One compound gear of our servo turns on a fixed pin, and this is that pin. Take the top of the nylon tower it stands on as zero.

The tower offers a blind hole 3 mm deep, which will be moulded 0.8 % under the pin's diameter to hold it for good. The gear's bore is 1.5 mm, from 0 to 4.1 mm; it wants about 0.03 mm of play. From 4.3 mm up, a brass bush 3.1 mm long supports the free end; it is reamed 0.01 mm over the pin, and the cover that holds it is lowered on blind.

At stall the gear tips on the pin and presses with about 160 N at the upper end of its bore and 65 N at the lower. It turns at 570 rpm in grease. 50,000 a year.

If the whole 160 N acted at the middle of the 4.3 mm between the supports, the bending moment would be 172 N mm. On a 1.47 mm pin that gives 550 MPa, so soft steel is out. In fact the load sits close to the bush and bends the pin less. Hardened 100Cr6 carries it and wears little under the turning gear.

The diameter is the gear's bore less 0.03 mm of play: 1.47 mm. The length is 3 mm in the tower, 4.3 mm free and 2.9 mm in the bush, 10.2 mm in all. That stops 0.2 mm short of the bush's far end.

Both ends have 0.3 mm chamfers: one starts the press fit without shaving the nylon, the other finds the bush as the cover comes down. With no shoulder or head, the pin can be cut and pointed from wire on a header, hardened, and ground centreless.

The part in CadQuery (millimetres):

```python
"""Rear pin, drawn upwards from its foot at the bottom of the tower's hole: the tower's top is at z = 3."""

import cadquery as cq

HEAD_PROUD = 0.8
BOTTOM_H = 4
SLEEVE_H = 20.8
Z_BOTTOM = HEAD_PROUD
Z_SLEEVE = Z_BOTTOM + BOTTOM_H
Z_DECK = Z_SLEEVE + SLEEVE_H
LEAD_IN = 0.3
FIRST_FACE = 0.8
SECOND_FACE = 1.2
THIRD_FACE = 2.2
OUTPUT_FACE = 4.3
END_PLAY = 0.2
WHEEL_GAP = 0.45
REAR_BORE = 1.5
PIN_PLAY = 0.03
REAR_PIN_D = REAR_BORE - PIN_PLAY
BUSH_H = 3.1
COLLAR_H = 0.25
HAT_DEPTH = 4.5
REAR_SEAT_H = 3
Z_FIRST = Z_DECK + COLLAR_H
Z_SECOND = Z_FIRST + FIRST_FACE + WHEEL_GAP
Z_THIRD = Z_SECOND + SECOND_FACE + WHEEL_GAP
Z_THIRD_WHEEL = Z_THIRD + OUTPUT_FACE + WHEEL_GAP
Z_GEARS_TOP = Z_THIRD_WHEEL + THIRD_FACE
Z_TOWER, Z_COVER_BUSH = Z_SECOND + HAT_DEPTH, Z_GEARS_TOP + END_PLAY
Z_PINS_TOP = Z_COVER_BUSH + BUSH_H - END_PLAY
REAR_PIN_L = Z_PINS_TOP - Z_TOWER + REAR_SEAT_H
d = REAR_PIN_D
length = REAR_PIN_L
end = LEAD_IN

result = (
    cq.Workplane("XY")
    .circle(d / 2)
    .extrude(length)
    .edges("%CIRCLE")
    .chamfer(end)
)
```
